The last gear of a servo, with its shaft, delivers 1.32 N m at stall to an arm. Heights are from its lower end, in mm.

- Bearings 6 x 10 x 2.5: the lower, from 0, has its inner ring on a fixed spigot; the upper, from 9.15, has its outer ring in the cover. The cover's 6.3 bore ends at 12.8.
- Pinion: 12 teeth, module 0.4, 25 degrees, shift +0.3, 10.8 away, teeth from 0.9 to 6.3; ratio 3.5.
- Above 6.3, another gear comes within 3.5 of the axis on one side.
- Chamber width at the wheel: 17.8.
- A plastic coupler for a 6.6 x 4.6 round-ended slot, 2.2 high, sits from 2.8 and turns a sensor below.
- A 2 mm stop pin stands 6.1 off the axis, up to 8.8.
- Arm: standard 25-tooth 5.8 spline from 13.6 to 16.6, M3 screw. Side load up to 111 N at 19.95.

20,000 a year; mass matters.

Wheel, shaft and spline are one piece, since a joint between them would carry the full 1.32 N m. It is turned from 7075-T6 bar for weight, then hobbed, broached and nickel-coated.

The wheel has 42 teeth with a shift of −0.3, a 5.1 mm face and 17.36 mm tips, which fit the chamber. The lower bearing presses into its underside, in a 12.4 mm hub, so bearing and wheel share height. The coupler's slot is cut above it.

The shaft is 6.6 mm up to a shoulder at 9.0 mm, leaving 0.15 mm of end play, then 5.99 mm through the upper bearing.

The shaft's weakest section is the 5.1 mm neck where the spline's broach runs out, with the M3 hole inside it. Torsion is 58 MPa there and bending 111 x 7.35 / 11.5 = 71 MPa, together about 123 MPa, a quarter of yield. The wheel's teeth are loaded harder: 1.32 N m is 157 N at their 8.4 mm pitch radius, and with one tooth carrying it and a factor of about 3 for its form and notch, the root sees 157 / (5.1 x 0.4) x 3 = 231 MPa, nearly half of yield. The flanks are the part's weakest spot: 157 / cos 25° = 173 N on 5.1 mm is 34 N/mm, and against a steel pinion, with a combined radius of 0.79 mm and modulus of 59,000 MPa, the pressure is √(34 x 59,000 / (π x 0.79)) = 900 MPa. That is 1.8 times yield, where 7075 just begins to give beneath the surface, so a stall leaves the flanks no margin and their wear over repeated stalls is still to be tested.

The stop pin's bore is 1.98 mm and 3.2 mm deep.

The part in CadQuery (millimetres):

```python
"""Output gear. Wheel, shaft and spline in one piece.

The part's zero is its lower end; the Z_ sizes are heights above the servo's underside, 24.6 below that."""

import cadquery as cq
from math import acos, cos, pi, radians, sin, sqrt, tan

LEAD_IN = 0.3


class Gear:
    """Involute spur teeth; the shift is in modules, the backlash comes off each tooth."""

    def __init__(self, module, teeth, shift, backlash=0.015, pressure=20):
        self.module = module
        self.teeth = teeth
        self.shift = shift
        self.backlash = backlash
        self.pressure = pressure

    @property
    def pitch_d(self):
        return self.module * self.teeth

    @property
    def tip_d(self):
        return self.pitch_d + 2 * self.module * (1 + self.shift)

    @property
    def root_d(self):
        return self.tip_d - 4.5 * self.module


LOADED_PRESSURE = 25
OUTPUT_WHEEL = Gear(0.4, 42, -0.3, pressure=LOADED_PRESSURE)
Z_MOTOR, DECK_T = 21.1, 1.4
Z_FLOOR = Z_MOTOR + DECK_T
BUSH_FLANGE_T = 0.3
Z_FIRST = Z_FLOOR + BUSH_FLANGE_T
FIRST_PINION_L = 2.7
Z_THIRD = Z_FIRST + FIRST_PINION_L
BEARING_BORE, BEARING_D, BEARING_W = 6.0, 10.0, 2.5  # MR106
SHOULDER_D, RELIEF_D, RELIEF_H = 6.6, 8.8, 0.3
Z_OUTPUT, Z_OUTPUT_WHEEL, OUTPUT_WHEEL_T, OUTPUT_HUB_D = 24.6, Z_THIRD, 5.1, 12.4
Z_UPPER_BEARING, Z_NECK, Z_SPLINE, Z_SPLINE_TOP = 33.75, 37.2, 38.2, 41.2
JOURNAL_D, BEARING_SEAT_D = BEARING_BORE - 0.01, BEARING_D - 0.01
SHAFT_PLAY = 0.15
Z_SHAFT_SHOULDER = Z_UPPER_BEARING - SHAFT_PLAY
SPLINE_TEETH, SPLINE_D, SPLINE_ROOT_D, SPLINE_CHAMFER = 25, 5.8, 5.2, 0.35  # standard 25-tooth servo spline
NECK_D = 5.1  # the spline's broach runs out over it
HORN_THREAD, HORN_THREAD_L, HORN_TAP_DRILL, HORN_DRILL_L = 3.0, 5.8, 2.5, 6.8
STOP_RADIUS = 6.1
STOP_DEPTH = 3.2
STOP_DRILL = 1.8
STOP_BORE = 1.98
KEY_L = 6.6
KEY_W = 4.6
KEY_H = 2.2


def polar(r, angle):
    return r * cos(angle), r * sin(angle)


def level(z):
    """A workplane at height z."""
    return cq.Workplane("XY", origin=(0, 0, z))


def flank(gear, top_d, steps):
    """Radius and half the tooth's angle, from the root up the involute to top_d."""
    pressure = radians(gear.pressure)
    base = gear.pitch_d / 2 * cos(pressure)
    thickness = gear.module * (pi / 2 + 2 * gear.shift * tan(pressure)) - gear.backlash
    rolls = [tan(acos(base / r)) for r in (gear.root_d / 2, top_d / 2)]
    points = []
    for k in range(steps + 1):
        roll = rolls[0] + (rolls[1] - rolls[0]) * sqrt(k / steps)
        r = base * sqrt(1 + roll**2)
        points.append((r, thickness / gear.pitch_d + tan(pressure) - pressure - roll + acos(base / r)))
    return points


def teeth(gear, outline):
    """The toothed outline, drawn on a workplane with the middle of a tooth on +x."""
    side, root, pitch = flank(gear, gear.tip_d, 4), gear.root_d / 2, 2 * pi / gear.teeth
    foot = side[0][1]
    for k in range(gear.teeth):
        middle = k * pitch
        rising = [polar(r, middle - a) for r, a in side]
        falling = [polar(r, middle + a) for r, a in reversed(side)]
        outline = (
            outline.spline(rising)
            .threePointArc(polar(gear.tip_d / 2, middle), falling[0])
            .spline(falling)
            .threePointArc(polar(root, middle + pitch / 2), polar(root, middle + pitch - foot))
        )
    return outline.close()


def spline_points():
    """The corners of the output spline, with the middle of a tooth on +x."""
    pitch, tip, root = 2 * pi / SPLINE_TEETH, SPLINE_D / 2, SPLINE_ROOT_D / 2
    tooth = ((root, -0.4), (tip, -0.1), (tip, 0.1), (root, 0.4))
    return [polar(r, (k + share) * pitch) for k in range(SPLINE_TEETH) for r, share in tooth]


z_wheel, z_shoulder = Z_OUTPUT_WHEEL - Z_OUTPUT, Z_SHAFT_SHOULDER - Z_OUTPUT
z_face, z_spline, z_top = z_wheel + OUTPUT_WHEEL_T, Z_SPLINE - Z_OUTPUT, Z_SPLINE_TOP - Z_OUTPUT

journal = level(0).circle(JOURNAL_D / 2).extrude(Z_NECK - Z_OUTPUT).faces(">Z").chamfer(LEAD_IN)
gear = (
    teeth(OUTPUT_WHEEL, level(z_wheel))
    .extrude(OUTPUT_WHEEL_T)
    .union(level(0).circle(OUTPUT_HUB_D / 2).extrude(z_wheel))
    .union(level(0).circle(SHOULDER_D / 2).extrude(z_shoulder))
    .union(journal)
    .union(level(0).circle(NECK_D / 2).extrude(z_spline))
    .union(level(z_spline).polyline(spline_points()).close().extrude(z_top - z_spline))
)

spline_chamfer = (
    cq.Workplane("XZ")
    .polyline(
        [
            (SPLINE_D / 2 - SPLINE_CHAMFER, z_top),
            (SPLINE_D / 2 + 0.05, z_top - SPLINE_CHAMFER - 0.05),
            (SPLINE_D / 2 + 0.05, z_top),
        ]
    )
    .close()
    .revolve(360, (0, 0), (0, 1))
)
seat_lead_in = cq.Solid.makeCone(BEARING_D / 2 + LEAD_IN, BEARING_D / 2 - 0.1, LEAD_IN + 0.1)
gear = (
    gear.cut(spline_chamfer)
    .cut(level(0).circle(BEARING_SEAT_D / 2).extrude(BEARING_W))
    .cut(seat_lead_in)
    .cut(level(0).circle(RELIEF_D / 2).extrude(BEARING_W + RELIEF_H))
    .cut(level(BEARING_W + RELIEF_H).slot2D(KEY_L, KEY_W).extrude(KEY_H))
    .cut(level(z_top).circle(HORN_THREAD / 2).extrude(-HORN_THREAD_L))
    .cut(level(z_top).circle(HORN_TAP_DRILL / 2).extrude(-HORN_DRILL_L))
)

drill_tip_h = 0.3 * STOP_DRILL
drill_tip = cq.Solid.makeCone(
    0, STOP_DRILL / 2, drill_tip_h, pnt=cq.Vector(STOP_RADIUS, 0, z_face - STOP_DEPTH - drill_tip_h)
)
gear = gear.cut(level(z_face).center(STOP_RADIUS, 0).circle(STOP_BORE / 2).extrude(-STOP_DEPTH)).cut(drill_tip)

result = gear
```
